Four gear shafts in every robot run in pairs of tapered roller bearings, and each pair needs its preload set when the gear cover goes on.

The cover has a 47 mm pocket for each shaft's bearing, which is 47 mm across and 15 mm wide. Behind its outer ring a gap is left, 0.46 mm by nominal size; it varies with casing and bearings, so the fitter measures it. Further in, the pocket steps down to a 39 mm relief, 1 mm deep, which keeps the cage free.

Fill that gap. Thrust is about 6 kN, in oil. The part goes in by hand, before the cover is closed. 6,000 a year.

What has to be exact here is the thickness. Cold-rolled DC01 sheet is even enough to need no grinding, but it may be a few hundredths of a millimetre off its nominal thickness, and that matters to the preload. So the shim is a flat ring, cut by laser with no further work on its faces, then measured with a micrometer and sorted by its true thickness. Both its edges are deburred first: a burr would add to the thickness, and could break off into the oil. It is drawn at the nominal 0.46 mm; rings of the same outline from other sheet let the fitter choose by his measurement.

The outside is 46.6 mm, 0.4 mm under the pocket, so it drops in by hand and can't ride up on the pocket's corner. The hole is 39 mm, the same as the relief: the ring covers the whole shoulder and nothing hangs over the space for the cage.

The face is π/4 × (46.6² − 39²) = 511 mm². Under 6 kN that is 12 MPa, far below what soft steel bears.

The part in CadQuery (millimetres):

```python
"""Shaft shim."""

import cadquery as cq

SHIM = 0.46  # shims are picked by thickness until the tapered bearings have their preload
JOURNAL_BEARING = 47

result = (
    cq.Workplane("XY")
    .circle((JOURNAL_BEARING - 0.4) / 2)
    .circle((JOURNAL_BEARING - 8) / 2)
    .extrude(SHIM)
)
```
